The panel under a delivery van's face needs something firm behind it. Please design the bar that holds it.

Datum: x from the van's centre line, y rearward from the front axle, z from the floor. Two frame rails, each 40 mm wide, run at x = ±280. Their undersides are at z = 510 and they end in front at y = -375. The bar is welded under them and must not stand out ahead of their ends. Two clips on the panel lie flat on the bar at x = ±180, z = 510, each held by a 4.8 mm tapping screw from above at y = -362.5.

The panel weighs under 1 kg, but somebody may push on it with 200 N at either clip. Spray reaches the bar. Yearly need: 200.

A push of 200 N at each clip, 80 mm inside a rail's inner face, bends the bar with 16 N m. A 25 x 25 x 1.5 mm tube with rounded corners has a section modulus of about 970 mm³, so it sees about 16 MPa. The frame's heavier section would only add weight here.

S235 welds readily to the rails, and the frame is powder coated as one after welding, against the spray. The bar is sawn to 600 mm, from the outer side of one rail to that of the other, so it is welded across the full width of both. Its top face meets the rails and also lies at the clips' height, so the bar stays straight and needs no brackets.

Two 3.8 mm pilot holes at x = ±180 go through the top wall only. The screws form their own thread in the 1.5 mm wall, which is enough for a light panel that seldom comes off.

CAD program (build123d, mm):

```python
"""Chin bar. The origin is its middle, which lies at x = 0, y = -362.5, z = 497.5 from the brief's datum."""

from build123d import *

TUBE = 40
TUBE_WALL = 2
LIGHT_TUBE = 25
LIGHT_WALL = 1.5
RAIL_X = 280
PILOT = 3.8
CRUSH_SLEEVES = {6: 10, 8: 14}  # thread and outside: a bolt through a tube clamps one wall on a sleeve that passes through the other
CHIN_CLIP_X = 180


def rod(d, start, way, length):
    return Solid.make_cylinder(d / 2, length, Plane(start, z_dir=way))


FACES = {"top": (0, 0, 1), "bottom": (0, 0, -1), "near": (0, -1, 0), "far": (0, 1, 0)}


def box_tube(length, w=TUBE, h=TUBE, wall=TUBE_WALL, d=PILOT, bolts=(), **pilots):
    """Box section along x, about its middle. Pilot holes go through the wall that is named, bolt holes through top and bottom."""
    with BuildPart() as tube:
        with BuildSketch(Plane.YZ):
            RectangleRounded(w, h, 2 * wall)
            RectangleRounded(w - 2 * wall, h - 2 * wall, wall, mode=Mode.SUBTRACT)
        extrude(amount=length / 2, both=True)
        for face, spots in pilots.items():
            add([rod(d, (x, 0, 0), FACES[face], max(w, h)) for x in spots], mode=Mode.SUBTRACT)
        for x in bolts:
            add([rod(9, (x, 0, 0), (0, 0, 1), h), rod(CRUSH_SLEEVES[8] + 0.5, (x, 0, 0), (0, 0, -1), h)], mode=Mode.SUBTRACT)
    return tube.part


def light_tube(length, **pilots):
    return box_tube(length, LIGHT_TUBE, LIGHT_TUBE, LIGHT_WALL, **pilots)


def both(*xs):
    return [s * x for x in xs for s in (1, -1)]


result = light_tube(2 * RAIL_X + TUBE, top=both(CHIN_CLIP_X))
```
